- Counterpart that presses a camera arm against a field robot's mast, so the arm can be set to any height and direction.
- Mast: upright aluminium tube, 25 mm across with a 2 mm wall, easily dented.
- The arm lies level on the other side of the mast. Its near face is 7.5 mm from the mast's axis, and has a 5 mm deep seat for the mast and a slot with M5 nuts, 20 mm either side of that axis.
- Facing sides of arm and clamp stay 15 mm apart, so that the screws can always pull.
- Screws: M5 x 40, from this part's outer side, tightened to only 1.2 N m.
- The grip must resist a few newton metres of turning by wind, bumps and the camera's lead.
- Rain and sun.
- Ten needed each year.

Light screws on a thin tube mean that the pressure has to be spread. The clamp is a 70 mm length of 20 x 20 aluminium profile with a seat of 12.5 mm radius milled across it, 5 mm deep. The seat takes the mast over 20 mm of its width instead of along one line.

Two 5.5 mm holes go straight through, 20 mm either side of the seat's middle. The screws then pass the tube with 5 mm to spare. With 20 mm of profile and the 15 mm gap they grip 35 mm, which leaves 5 mm for the nuts.

At 1.2 N m each screw pulls about 1.2 kN. With a friction of 0.15 on both sides of the mast, that holds 0.15 x 2 x 2,400 N x 12.5 mm = 9 N m.

The model, in build123d:

```python
"""Arm clamp.

z runs along the clamp from one end. The mast's axis lies along y, at x = -17.5 and z = 35; the screws' heads lie on x = 10.
"""

from collections import namedtuple
from build123d import *

BAR = 20
BAR_CORNER = 2
SLOT, SLOT_LIP, SLOT_WIDE, SLOT_WALL, SLOT_FLOOR, SLOT_DEEP = 5.2, 1.8, 11.8, 1, 4.6, 6.35
CORE = 4.2  # the core hole is the M5 tap's drill size
END_THREAD = 14
SINK, SINK_DEEP = 9, 6.5
M5_HOLE = 5.5
INNER_Y = 200
SIDE_Y, OUTER_Y = INNER_Y + BAR / 2, INNER_Y + BAR
REAR_X, MID_X, LEG_X = -520, -305, 40
UPRIGHT_X = LEG_X + BAR
LOWER_Z, POST = 290, 125
UPPER_Z = LOWER_Z + POST + BAR
UPPER_TOP = UPPER_Z + BAR / 2
FOOT_Z, UPRIGHT_TOP = 100, 550
UPRIGHT_SCREWS_Z = (180, 380)
FRONT_POST_Y = 175
BRIDGE_Z = 510
FRONT_X, FRONT_RAIL = 130, 520
MAST_RAIL, MAST_RAIL_SCREW_Y = 270, 110
RIGHT, LEFT = -1, 1
HAND = {RIGHT: "right", LEFT: "left"}
DOWEL_AT = (25, 24.5)
LAPTOP = (280, 380, 27)
JAW_Y = LAPTOP[1] / 2 + 1
MAST_D = 25
ARM = 270
ARM_CLAMP = 70
ARM_SCREW = 20
SADDLE_DEEP = 5  # the arm and its clamp each have a seat for the mast
ARM_Y = MAST_D / 2 - SADDLE_DEEP
RECEIVER_SCREWS_Z = (580, 640)
RECEIVER_POST = 380
PUCK_POST = 245
PUCK_POST_Y = -55
TILT_Z = 465
TILT_LOCK_R = 20
UP = Vector(0, 0, 1)
ACROSS = Vector(0, 1, 0)


def spot(at, z=UP, x=None):
    """A place with its z axis, and its x axis if that matters."""
    return Location(Plane(origin=at, z_dir=z, x_dir=x))


Bar = namedtuple("Bar", "length sunk tapped drilled saddles", defaults=((), (), (), ()))
RAIL_START, LOWER_UNDER = REAR_X - BAR / 2, LOWER_Z - BAR / 2
LEG = UPPER_Z - BAR / 2 - FOOT_Z
FRONT_POSTS = [(INNER_Y + side * FRONT_POST_Y, 0) for side in HAND]
RAIL_ENDS = [(OUTER_Y + side * SIDE_Y, 0) for side in HAND]


def upright(side):
    to_leg = [(z - FOOT_Z, 0) for z in UPRIGHT_SCREWS_Z]
    return Bar(UPRIGHT_TOP - FOOT_Z, [*to_leg, (BRIDGE_Z - FOOT_Z, 180), (LOWER_Z - FOOT_Z, 90 * side), (UPPER_Z - FOOT_Z, 90 * side)])


BARS = {
    "Upper rail": Bar(LEG_X + BAR / 2 - RAIL_START, [(x - RAIL_START, 0) for x in (REAR_X, MID_X, -LEG_X, LEG_X, DOWEL_AT[0])]),
    "Lower rail": Bar(-LEG_X - BAR / 2 - RAIL_START, [(x - RAIL_START, 0) for x in (REAR_X, MID_X)], [1]),
    "Post": Bar(POST, tapped=[0, 1]),
    "Rear leg": Bar(LEG, [(LOWER_Z - FOOT_Z, 0)], [0, 1]),
    "Front leg": Bar(LEG, tapped=[0, 1]),
    "Right upright": upright(RIGHT),
    "Left upright": upright(LEFT),
    "Cross rail": Bar(2 * INNER_Y),
    "Lower front rail": Bar(2 * INNER_Y, FRONT_POSTS, [0, 1]),
    "Upper front rail": Bar(2 * INNER_Y, [*FRONT_POSTS, (INNER_Y + PUCK_POST_Y, 180)], [0, 1]),
    "Riser": Bar(BRIDGE_Z - BAR / 2 - UPPER_TOP, tapped=[1]),
    "Top rail": Bar(2 * OUTER_Y, RAIL_ENDS),
    "Mast rail": Bar(MAST_RAIL, [(MAST_RAIL / 2 + side * MAST_RAIL_SCREW_Y, 0) for side in HAND]),
    "Stub": Bar(FRONT_X - UPRIGHT_X - BAR, tapped=[0, 1]),
    "Sensor rail": Bar(FRONT_RAIL, [*[(FRONT_RAIL / 2 + y, 0) for y in (-SIDE_Y, SIDE_Y, PUCK_POST_Y)], (FRONT_RAIL / 2, 270)]),
    "Hanger": Bar(POST, tapped=[0], drilled=[BRIDGE_Z - BAR / 2 - TILT_Z - up for up in (0, TILT_LOCK_R)]),
    "Stop rail": Bar(2 * JAW_Y, tapped=[0, 1]),
    "Receiver post": Bar(RECEIVER_POST, [*[(z - LOWER_UNDER, 180) for z in (LOWER_Z, BRIDGE_Z, BRIDGE_Z + BAR)], *[(z - LOWER_UNDER, 0) for z in RECEIVER_SCREWS_Z]]),
    "Puck post": Bar(PUCK_POST, [(BRIDGE_Z - UPPER_TOP, 180)], [0, 1]),
    "Sensor arm": Bar(ARM, saddles=[ARM_CLAMP / 2]),
    "Arm clamp": Bar(ARM_CLAMP, drilled=[ARM_CLAMP / 2 + way * ARM_SCREW for way in (-1, 1)], saddles=[ARM_CLAMP / 2]),
}


def bar_section():
    face = BAR / 2
    half = [(face - SLOT_DEEP, SLOT_FLOOR / 2), (face - SLOT_LIP - SLOT_WALL, SLOT_WIDE / 2), (face - SLOT_LIP, SLOT_WIDE / 2), (face - SLOT_LIP, SLOT / 2), (face, SLOT / 2)]
    with BuildSketch() as section:
        RectangleRounded(BAR, BAR, BAR_CORNER)
        with PolarLocations(0, 4):
            Polygon(*[(x, -y) for x, y in half], *half[::-1], align=None, mode=Mode.SUBTRACT)
        Circle(CORE / 2, mode=Mode.SUBTRACT)
    return section.sketch


def bar_face(along, turn):
    """The middle of a bar's face, with z pointing out of it."""
    return Rot(0, 0, turn) * Location((BAR / 2, 0, along), (0, 90, 0))


name = "Arm clamp"

bar, section = BARS[name], bar_section()
with BuildPart() as piece:
    extrude(section, amount=bar.length)
    for along, turn in bar.sunk:
        with Locations(bar_face(along, turn)):
            CounterBoreHole(M5_HOLE / 2, SINK / 2, SINK_DEEP, BAR)
    for along in bar.drilled:
        with Locations(bar_face(along, 0)):
            Hole(M5_HOLE / 2, BAR)
    for along in bar.saddles:
        with Locations(spot((-BAR / 2 - ARM_Y, 0, along), ACROSS)):
            Cylinder(MAST_D / 2, BAR, mode=Mode.SUBTRACT)
    for end in bar.tapped:
        with Locations((0, 0, end * bar.length)):
            Cylinder(5 / 2, 2 * END_THREAD, mode=Mode.SUBTRACT)

result = piece.part
```
